Each side of our toy blaster needs a bright ornament, like the hub of a machine: a cross standing in a round, with real depth and a chrome look. It carries no load except fingers and knocks, but it must not turn or fall off, and drips from wet beads must not spoil its shine.

The housing has a round recess for it, 13.6 mm in diameter and 1.3 mm deep. In the floor, two holes of 2 mm go through the 1.2 mm wall, opposite each other on a radius of 4.4 mm. On the right side of the blaster a rib stands behind the upper hole, which ends 2.2 mm below the floor. The cross should stand at 45° to the line of the barrel, and the two holes lie on one of its bars. No mark from making it may show from outside. With two on every blaster, that makes 200,000 a year.

A chrome look on a light part at this volume points to moulded ABS, which takes plating well. The shape must then suit the plating: open pockets, sloping walls and no thick lumps that sink and show in the shine.

I start from a cone, 13.4 mm across at the base and 4.9 mm high, which leaves 0.1 mm all round in the recess. Four pockets with leaning walls cut it into a cross with one wide and one narrow bar, round a low central boss. At the pocket floor the wide bar grows from 4.6 mm across in the middle to 6.4 mm at the rim, so I core it from behind with a slot 2.4 mm wide. Plating builds up on sharp edges and stays thin in sharp inner corners, so those that show have a radius of 0.3 mm. The shoulder of the boss and the upper edge at the bars' ends have 0.6 mm. Only edges that the recess or the housing hides stay sharp.

Two pegs of 1.9 mm, 1.5 mm long, enter the housing's holes. They set the angle and stop it turning, and glue holds it. The plastic enters the mould through one of these pegs, so the gate mark disappears inside the housing. The mould parts at the base, and the visible side comes from one half without a joint line.

The part in CadQuery (millimetres):

```python
"""Cross cap. The bright cross on the side of the housing: a cone with four pockets round a boss. Its wide bar lies along x, and is cored from behind."""

import math
import cadquery as cq

CAP_D = 13.4
CAP_HIGH = 4.9
CAP_PEG = 4.4
EDGE = 0.3  # radius of the edges and inner corners that show, for even plating


def turned(profile):
    """A profile of (radius, height) corners revolved about z, its top outer corner rounded."""
    sketch = cq.Sketch().polygon([*profile, profile[0]]).vertices(">XY").fillet(2 * EDGE)
    return cq.Workplane("XZ").placeSketch(sketch).revolve()


def rounded(body, where):
    """With the radius EDGE on those of its sharp edges whose middles lie where asked."""
    solid = body.val()

    def chosen(edge):
        at = edge.positionAt(0.5)
        if not where(at):
            return False
        faces = edge.ancestors(solid, "Face").Faces()
        return faces[0].normalAt(at).getAngle(faces[-1].normalAt(at)) > math.radians(25)

    return body.edges().filter(chosen).fillet(EDGE)


# The room in a pocket, which leaves the boss standing. Its rounded edges make the inner corners of the cap
floor, mouth = [(0.8, 2.3), (9, 3.8), (9, 9), (0.8, 9)], [(0.5, 1.4), (9, 1.4), (9, 9), (0.5, 9)]
boss = turned([(0, 0.5), (3.2, 0.5), (2.95, CAP_HIGH - 1.2), (0, CAP_HIGH - 1.2)])
pocket = (
    cq.Workplane("XY", origin=(0, 0, 1))
    .polyline(floor).close()
    .workplane(offset=CAP_HIGH + 0.1 - 1)
    .polyline(mouth).close()
    .loft(ruled=True)
    .cut(boss)
)
pocket = rounded(pocket, lambda at: max(at.x, at.y) < 8.9 and at.z < CAP_HIGH)
pockets = pocket.mirror("YZ", union=True).mirror("XZ", union=True)

# The cone's steep foot ends below the pockets, so that one smooth edge runs round each of them
cone = turned([(0, 0), (CAP_D / 2, 0), (CAP_D / 2 - 0.05, 0.6), (CAP_D / 2 - 2.1, CAP_HIGH), (0, CAP_HIGH)])
cap = rounded(cone.cut(pockets), lambda at: at.z > 0.65)

core = (
    cq.Workplane("XY", origin=(0, 0, -0.1))
    .rect(8.8, 2.4)
    .workplane(offset=CAP_HIGH - 1.6 + 0.1)
    .rect(8.8 - 2 * 0.7, 2.4 - 2 * 0.7)
    .loft(ruled=True)
)
cap = cap.cut(core)

peg = (
    cq.Workplane("XZ")
    .polyline([(0, 0.3), (1.9 / 2, 0.3), (1.9 / 2, -1.2), (1.4 / 2, -1.5), (0, -1.5)])
    .close()
    .revolve()
)
for y in (CAP_PEG, -CAP_PEG):
    cap = cap.union(peg.translate((0, y, 0)))

result = cap
```
